- Holds two line sensors and a card reader under the belly of an indoor robot.
- Datum: the belly's flat underside, 44 mm above the floor, on the centreline; y runs to the rear.
- The belly has 3.4 mm holes at x = ±78 mm, y = -35 and -15 mm, and a 12 mm lead opening at x = 0, y = 8.5 mm.
- Line sensors: boards of 36 × 14 mm, holes 28 mm apart, 7 mm deep overall. Their centres lie 70 to 90 mm apart, ahead of the reader, and their faces 12 to 18 mm over the floor.
- Card reader: 60 × 40 mm board centred on the datum, holes 50 mm apart, at most 25 mm over the floor.
- Leads and their plugs must pass upward.
- Load: a few grams and light knocks. Quantity: 5 a year.

The sensors set the height. With 7 mm deep modules, an underside 22 mm over the floor puts their faces at 15 mm, the middle of the range, and the reader's board at about 20 mm.

A 3 mm plate hangs from the belly on four legs, 22 mm long with the plate and 9.6 mm thick, with M3 inserts in their ends. The plate is only a 166 by 30 mm bar for the line sensors, with a 64 mm wide tongue for the reader.

Small M2 inserts need more depth than 3 mm, so each sensor screw has a boss that makes the plate 6 mm thick there. Three 12 mm holes let the leads and plugs through: one above each line sensor and one under the belly's opening. The two front holes leave only 1 mm of plate at the edge, which is acceptable because nothing pulls there.

It is printed in PETG with the legs up. The flat underside lies on the bed, and no supports are needed.

The part in CadQuery (millimetres):

```python
"""Sensor carrier. Hangs under the belly on four legs; its underside is z = 0."""

import cadquery as cq

BELLY_Z = 44
FLOOR_LEAD_AT, FLOOR_GROMMET = (0, 8.5), (16, 12, 1.5, 20, 2)  # hole, bore, panel, flange and its thickness
CARRIER_SCREWS = [(x, y) for x in (-78, 78) for y in (-35, -15)]  # under the belly's 3.4 mm holes
CARRIER_Z, CARRIER_T, LINE_X, LINE_Y, LINE_PITCH, TAG_Y, TAG_PITCH = 22, 3, 40, -33, 28, 0, 50
SIDES = (-1, 1)

SENSOR_SCREWS = [(s * LINE_X + i * LINE_PITCH / 2, LINE_Y) for s in SIDES for i in SIDES] + [(s * TAG_PITCH / 2, TAG_Y) for s in SIDES]

edge, front, back, tongue = CARRIER_SCREWS[-1][0] + 5, CARRIER_SCREWS[0][1] - 5, CARRIER_SCREWS[1][1] + 5, TAG_PITCH / 2 + 7
carrier = (
    cq.Workplane("XY")
    .polyline([(-edge, front), (edge, front), (edge, back), (tongue, back), (tongue, TAG_Y + 22),
               (-tongue, TAG_Y + 22), (-tongue, back), (-edge, back)])
    .close()
    .extrude(CARRIER_T)
    .edges("|Z")
    .fillet(4)
)

carrier = (
    carrier.faces("<Z").workplane(origin=(0, 0, 0)).copyWorkplane(cq.Workplane("XY"))
    .pushPoints(CARRIER_SCREWS)
    .circle(9.6 / 2)
    .extrude(BELLY_Z - CARRIER_Z)
)
carrier = (
    carrier.faces(">Z").workplane(origin=(0, 0, 0))
    .pushPoints(CARRIER_SCREWS)
    .cskHole(4, 4 + 2 * 0.3, 90, depth=9)
)

carrier = (
    carrier.copyWorkplane(cq.Workplane("XY"))
    .pushPoints(SENSOR_SCREWS)
    .circle(7.6 / 2)
    .extrude(6)
    .copyWorkplane(cq.Workplane("XY"))
    .pushPoints(SENSOR_SCREWS)
    .circle(3 / 2)
    .cutThruAll()
)
carrier = carrier.faces("<Z").edges(cq.selectors.RadiusNthSelector(0)).chamfer(0.3)

carrier = (
    carrier.copyWorkplane(cq.Workplane("XY"))
    .pushPoints([(-LINE_X, LINE_Y), (LINE_X, LINE_Y), FLOOR_LEAD_AT])
    .circle(FLOOR_GROMMET[1] / 2)
    .cutThruAll()  # for the leads and their plugs
)

result = carrier
```
